Two buffers at each end of a pallet cart meet stops on the rails when 1800 kg creeps up at 0.2 m/s, which leaves 18 J for each. Yours is the soft part, carried on a steel plate 64 mm square and 5 mm thick. Four M5 cap screws, with heads 8.5 mm across and 5 mm high, hold the plate from the front at a pitch of 46 x 46 mm, and must stay within reach of a key. Control buttons nearby stand 14 mm above the plate's front face, and an obstacle has to meet the buffer before them. The stores are dry and indoors, and 1200 are needed a year.

18 J is little energy, but a solid block of rubber this size would be stiff and pass a hard blow to the panel behind. I use natural rubber, moulded and cured directly onto the steel plate, so no glue joint has to take the shock.

The block covers the plate's 64 mm square and is 17 mm high, 3 mm proud of the buttons. A recess 38 mm across and 12 mm deep takes out the middle and leaves about 2600 mm² just behind the face. Rubber squeezed by over a third stiffens well beyond a straight-line spring, so with a modulus of 4 MPa I expect it to give 5 to 6 mm, at a peak of 7 to 9 kN; this is to be tested. The stops on the rails pass outboard of the buttons, but an obstacle as wide as the cart would reach the buttons after the first 3 mm, and press them in by another 2 to 3 mm.

Four wells, 10 mm wide at the face, run down to the plate over the screws. They and the recess widen toward the face, and the sides have 1 degree of draft, so the part leaves the mould. The front edge is rounded by 1.5 mm.

The part in build123d (millimetres):

```python
"""Buffer. Vulcanised onto its plate, which lies under z = 0."""

from build123d import *

UNDER = (Align.CENTER, Align.CENTER, Align.MAX)
BUFFER = 64
BUFFER_H = 22
BUFFER_PITCH, BUFFER_RECESS, BUFFER_RECESS_H, BUFFER_WELL = 46, 38, 12, 10
BUFFER_PLATE_T = 5

height = BUFFER_H - BUFFER_PLATE_T
with BuildPart() as buffer:
    with BuildSketch():
        RectangleRounded(BUFFER, BUFFER, 3)
    extrude(amount=height, taper=1)
    fillet(buffer.edges().group_by(Axis.Z)[-1], 1.5)
    with Locations((0, 0, height)):
        Cone(BUFFER_RECESS / 2 - 1, BUFFER_RECESS / 2, BUFFER_RECESS_H, align=UNDER, mode=Mode.SUBTRACT)
        with GridLocations(BUFFER_PITCH, BUFFER_PITCH, 2, 2):
            Cone(BUFFER_WELL / 2 - 0.3, BUFFER_WELL / 2, height, align=UNDER, mode=Mode.SUBTRACT)

result = buffer.part
```
